This part carries a 0.95 kg dispenser beside a robot's wrist and closes the front of its motor. We need 300 a year.

Datum: the wrist face, with the origin on the motor's axis.
- **Wrist:** ISO 9409-1-50-4-M6, axis at x = -76.35. Its 6 mm pin is 25 mm from that axis, toward +y. The wrist body above is 90 mm in diameter.
- **Stator, on the same face:** 42.3 mm square, four M3 screws at ±15.5. Its coils fill a 35.4 mm circle and stand out 4 mm; a 36 x 1 O-ring seals round them.
- **Pump:** its top lies 10 mm below the datum, with four M3 screws at the same places. Screws from each side reach in 4.5 mm.
- **Bearing spacer:** 21.98 mm, through the motor's axis.
- **Inlet block:** 32.3 wide and 11.2 thick, hung below at y = -21.15 to -32.35 by two M6 screws at x = ±9.75, y = -26.5. Feed pressure puts 3.3 N m on it.

Allow for ten times gravity, and wet surroundings.

Everything lies on two parallel faces 10 mm apart, so this is a plate, milled from 6061-T6 from both sides and anodised. A 63 mm ring takes the wrist, and a 34 mm neck with R20 blends leads to the motor pad. Ten times gravity gives about 7.1 N m; over the neck's 567 mm³ of section modulus that is 12.5 MPa.

The wrist screws enter from below in 6.5 mm counterbores, which leave 3.5 mm under their heads. The pin hole is blind, 6 mm deep.

In the pad, a 36 mm recess 5.5 mm deep clears the coils. A step at its rim, 38.6 mm across and 0.78 mm deep, squeezes the 1 mm O-ring. The four M3 holes go right through. Motor screws use the upper 4.5 mm and pump screws the lower 4.5 mm, so either side can be opened alone.

A tab as wide and deep as the inlet block carries it, with the two M6 heads counterbored 5 mm.

The model, in build123d:

```python
"""Bracket. z = 0 is its underside, on the pump; the wrist face, the brief's datum, is at z = 10."""

from math import sqrt
from build123d import *

LENGTH = 129
SIDE, NECK_W = 42.3, 34
HALF = SIDE / 2
CORNER_R = 1
EDGE = 0.3  # broken edges
LEAD_IN = 0.5  # chamfer at the two large bores, and radius of the tab's front corners
BRACKET_T, RING_D, RING_BORE, NECK_BLEND = 10, 63, 31.5, 20
REACH = LENGTH - RING_D / 2 - HALF
WRIST_PCD, WRIST_SINK = 50, 6.5
M6_CLEAR, M6_SINK_D = 6.6, 10.5
PIN_D, PIN_DEPTH = 6, 6  # blind H7 hole for the locating pin that comes with the tool
TAB_W, TAB_OUT = 32.3, 11.2
TAB_SCREW_X, TAB_SCREW_OUT, TAB_SINK = 9.75, 5.35, 5
TAB_SCREWS = [(side * TAB_SCREW_X, -HALF - TAB_SCREW_OUT) for side in (-1, 1)]
INNER_R = 3.2  # where neck and tab meet the pad
STACK_PITCH = 31
STACK_SCREWS = [(i * STACK_PITCH / 2, j * STACK_PITCH / 2) for i, j in ((1, 1), (-1, 1), (-1, -1), (1, -1))]
PILOT_D = 22
COIL_ROOM_D, COIL_ROOM_H = 36, 5.5
STACK_GLAND_D = 38.6
STACK_GLAND_H = 0.78


def bracket_outline():
    """Wrist ring, neck, motor pad and the tab that carries the inlet block."""
    neck, tab, front = NECK_W / 2, TAB_W / 2, -HALF - TAB_OUT
    root = tab - HALF - neck
    with BuildSketch(mode=Mode.PRIVATE) as outline:
        Polygon((-REACH, -neck), (-HALF, -neck), (-tab, root), (-tab, front), (tab, front), (tab, root), (HALF, -neck),
                (HALF, neck), (neck, HALF), (-neck, HALF), (-HALF, neck), (-REACH, neck), align=None)
        with Locations((-REACH, 0)):
            Circle(RING_D / 2)

        def at(*spots):
            return [outline.vertices().sort_by_distance((x, y, 0))[0] for x, y in spots]

        meet = sqrt((RING_D / 2) ** 2 - neck ** 2) - REACH
        fillet(at((meet, neck), (meet, -neck)), NECK_BLEND)
        fillet(at((-HALF, neck), (-HALF, -neck), (-tab, root), (tab, root)), INNER_R)
        fillet(at((HALF, -neck), (HALF, neck), (neck, HALF), (-neck, HALF)), CORNER_R)
        fillet(at((-tab, front), (tab, front)), LEAD_IN)
    return outline.sketch


with BuildPart() as bracket:
    extrude(bracket_outline(), BRACKET_T)
    top, under = Plane.XY.offset(BRACKET_T), Plane(origin=(0, 0, 0), x_dir=(1, 0, 0), z_dir=(0, 0, -1))
    for face in (top, under):
        with Locations(face):
            CounterSinkHole(PILOT_D / 2, PILOT_D / 2 + LEAD_IN, counter_sink_angle=90)
            with Locations((-REACH, 0)):
                CounterSinkHole(RING_BORE / 2, RING_BORE / 2 + LEAD_IN, counter_sink_angle=90)
    with Locations(under), Locations((-REACH, 0)), PolarLocations(WRIST_PCD / 2, 4, 45):
        CounterBoreHole(M6_CLEAR / 2, M6_SINK_D / 2, WRIST_SINK)
    with Locations(top):
        with Locations((-REACH, WRIST_PCD / 2)):
            CounterSinkHole(PIN_D / 2, PIN_D / 2 + EDGE, PIN_DEPTH, 90)
        with Locations(*TAB_SCREWS):
            CounterBoreHole(M6_CLEAR / 2, M6_SINK_D / 2, TAB_SINK)
        with Locations(*STACK_SCREWS):
            Hole(3 / 2)
        # room for the coil ends, with the gland of the stator's ring at its rim
        CounterBoreHole(COIL_ROOM_D / 2, STACK_GLAND_D / 2, STACK_GLAND_H, COIL_ROOM_H)

result = bracket.part
```
